Two of these wheels drive a small floor toy, each with a rubber tyre 15 mm across and 3 wide whose bore is 11.3 mm, with a groove 0.4 mm deep round its middle. The wheel must turn with a 2 mm steel axle that is knurled over 3.6 mm. Measured outward from the wheel's inner face, which stops against a shoulder or a gear's hub, the turret's bearing begins at 4.3 mm, and the tyre's slot runs from -0.4 to 3.4. From 3.6 mm above the axle, a bevel gear's teeth pass 0.3 mm inside the inner face. The gear whose hub stops one of the wheels sits on the axle too, and the back of its teeth stands 0.35 mm inside that wheel's inner face, out to 4.8 mm from the axle's middle. If hair jams one wheel and the turret, the stalled motor puts 63 N mm into that wheel. The toy runs indoors. Order quantity: 200,000 a year.

The wheel must neither slip on its axle nor lose its tyre. It is moulded in polypropylene, tough enough to be pressed on a knurl without splitting. The bore is 1.95 mm and the hub 4.2 mm long, nearly up to the bearing, to use the whole knurl. At a stall, 63 N mm at a radius of 1 mm is 63 N, and over 3.6 mm of knurl that is about 2.8 MPa in shear.

The rim is 11.6 mm across, so the tyre is stretched by about 3%, and a ridge of 0.4 mm sits in its groove. The mould parts on that ridge, which leaves both sides free to draw. Web and rim are 1.3 to 1.4 mm thick. The inner face is flat, because the gear's teeth pass close by, and the gate sits on it near the hub, below the teeth. The gear on the axle is too close for a gate on the plain face, though: the gate's stub can stand 0.5 mm proud, the gap is 0.35 mm, and the wheel might then stop 0.15 mm short of the gear's hub. So the gate sits in a dimple, 1.5 mm across and 0.5 mm deep, with its middle 2.75 mm from the axle's. The stub then stands no higher than the inner face, and 0.9 mm of the web is left behind it.

The part in CadQuery (millimetres):

```python
"""Drive wheel."""

import math
import cadquery as cq

DRAFT = 1
TIGHT_D = 1.95
LEAD_IN = 0.3
HUB_L = 4.2
RIM_D, BEAD, TYRE_W = 11.6, 0.4, 3
GATE_R, GATE_DIMPLE = 2.75, (1.5, 0.5)  # the gate's distance from the axle's middle; diameter and depth of the dimple that keeps its stub within the inner face


def bore(d, z0, z1):
    """(radius, z) down a hole for a steel shaft, with a lead-in at each end."""
    wide = 0.6 * LEAD_IN
    deep = wide / math.tan(math.radians(31))
    return [(d / 2 + wide, z1), (d / 2, z1 - deep), (d / 2, z0 + deep), (d / 2 + wide, z0)]


def bead(d):
    """(radius, z) across a rim, with the ridge that keeps its tyre on."""
    return [(d / 2 - 0.03, 0), (d / 2, TYRE_W / 2 - 2 * BEAD), (d / 2 + BEAD, TYRE_W / 2), (d / 2, TYRE_W / 2 + 2 * BEAD), (d / 2 - 0.03, TYRE_W)]


wheel = (
    cq.Workplane("XZ")
    .polyline([*bead(RIM_D), (RIM_D / 2 - 1.3, TYRE_W), (RIM_D / 2 - 1.4, 1.4), (2.3, 1.4), (2.2, HUB_L), *bore(TIGHT_D, 0, HUB_L)])
    .close()
    .revolve(360, (0, 0), (0, 1))
)
dimple = cq.Workplane("XY").center(GATE_R, 0).circle(GATE_DIMPLE[0] / 2).extrude(GATE_DIMPLE[1], taper=DRAFT)

result = wheel.cut(dimple)
```
